On a gantry sheet loader, the bridge beam rests on three supports, each a 200 mm square tube that crosses under it at right angles; design the piece, fixed to the top of that tube, on which the beam is bolted down. The beam's sole is 380 mm long and 250 mm wide. From its centre, with x along the beam, it has M16 threads at x = ±150 and y = ±40 and ±95 mm, and 12 mm dowel holes at x = ±150, y = 0. Bolts go in from below. At worst 17 kN hangs 410 mm ahead of the beam's centre line, directly over one support. It works indoors, and 120 are needed a year.

The load tips the beam forward, so the piece must resist rear bolts that pull upward as well as carry weight. It is a laser-cut S235 plate, 380 x 250 x 15 mm, which matches the sole and can be welded to the tube.

The bolts stand 50 mm outside the tube's walls, which leaves room for heads and a spanner from below. That makes each wing a short cantilever. Tipping about the front edge puts about 10 kN on the two rear bolts of one wing. Over 50 mm, on roughly 125 mm of plate, that gives 500 N m and about 110 MPa, acceptable in S235.

Bolt holes are 17.5 mm, so eight bolts find their threads in a long beam. The two 12 mm dowel holes are reamed and fix the position. All holes are drilled after welding, so heat can't shift the pattern.

The model, in FreeCAD:

```python
"""Beam seat."""

import FreeCAD as App
import Part
from FreeCAD import Vector

DOWN = Vector(0, 0, -1)
BOTH = (-1, 1)
BEAM_TUBE_W = 250
MEDIUM = 15
SEAT_W = 380
SEAT_BOLTS = [(s * 150, y) for s in BOTH for y in (-95, -40, 40, 95)]
SEAT_DOWELS = [(s * 150, 0) for s in BOTH]


def through(t, d, centres):
    """Holes through a plate."""
    return [Part.makeCylinder(d / 2, t, Vector(x, y, t), DOWN) for x, y in centres]


t = MEDIUM
holes = through(t, 17.5, SEAT_BOLTS) + through(t, 12, SEAT_DOWELS)

blank = Part.makeBox(SEAT_W, BEAM_TUBE_W, t, Vector(-SEAT_W / 2, -BEAM_TUBE_W / 2, 0))
corners = [e for e in blank.Edges if e.BoundBox.ZLength > t / 2]
blank = blank.makeFillet(5, corners)

result = blank.cut(holes)
Part.show(result)
```
